In a crystal furnace, a shelf on a vertical slide lifts the bottom cap against the process tube. The shelf sticks out from the slide's carriage, and a rib under each of its two arms must keep it from drooping.

Datum: the corner where the shelf's underside meets the carriage's front face.

- The shelf's arm is 21 mm wide and reaches 150 mm forward. It has 5.5 mm holes 18 and 68 mm ahead of the datum.
- The carriage's face runs 89 mm down from the datum, with a 5.5 mm hole 43 mm down.
- Closing presses the shelf down with up to 530 N, 138 mm ahead of the carriage. Two ribs share it.
- The ribs travel 500 mm with the stage, at 15 mm/s.
- Needed: 60 a year.

The rib turns a flat shelf into a deep bracket. It is milled from 6061-T6 plate 10 mm thick, which fits well inside the 21 mm arm.

Its top edge runs 118 mm along the shelf and its rear edge 55 mm down the carriage. Bending grows from the load toward the carriage, so the depth does too: 6 mm at the front, then a slope to the full 55 mm.

Each rib takes at most 265 N x 138 mm = 36.6 N m. Its rear section alone gives 36,600 / (10 x 55² / 6) = 7 N/mm², so stiffness decides the depth and not strength.

Two M5 threads in the top edge draw it against the shelf. One in the rear edge, 43 mm down, holds its foot to the carriage. All three lie in the middle of the plate's thickness, with 2.5 mm of metal on either side.

The model, in CadQuery:

```python
"""Shelf rib.

The origin lies 138 mm ahead of the brief's datum, below the load: y grows toward the carriage, whose face is at y = 138.
z = 0 is the shelf's underside, and x = 0 the middle of the plate's thickness.
"""

import cadquery as cq

CROSS_Y = 210
WALL_T = 1
WALL_Y = CROSS_Y - WALL_T
BED_FACE, BED_T, GUIDE_H, CARRIAGE_T = 22, 20, 28, 23
BED_BACK, CARRIAGE_BACK = BED_FACE + BED_T, BED_FACE - GUIDE_H
CARRIAGE_FACE = CARRIAGE_BACK - CARRIAGE_T
LOAD_Y = WALL_Y - BED_BACK
SHELF_Z = (705, 735)
RIB_T = 10
RIB_SCREWS = (70, 120)
RIB_TIE = 662  # height of the screw that ties each rib to the carriage, on the same scale as SHELF_Z
PITCH = {3: 0.5, 4: 0.7, 5: 0.8, 6: 1, 8: 1.25, 12: 1.75}


def tap(d, workplane, depth):
    """Blind threads; the core hole runs three pitches further."""
    thread = workplane.circle(d / 2).extrude(-depth)
    core = workplane.circle((d - PITCH[d]) / 2).extrude(-(depth + 3 * PITCH[d]))
    return thread.union(core)


back = LOAD_Y + CARRIAGE_FACE
rib = (
    cq.Workplane("YZ")
    .polyline([(back, 0), (20, 0), (20, -6), (80, -55), (back, -55)])
    .close()
    .extrude(RIB_T / 2, both=True)
    .edges("|X")
    .edges(cq.selectors.NearestToPointSelector((0, 80, -55)))
    .fillet(4)
)
rib = rib.cut(tap(5, cq.Workplane("XY").pushPoints([(0, y) for y in RIB_SCREWS]), 14))
rib = rib.cut(tap(5, cq.Workplane("ZX", origin=(0, back, RIB_TIE - SHELF_Z[0])), 15))

result = rib
```
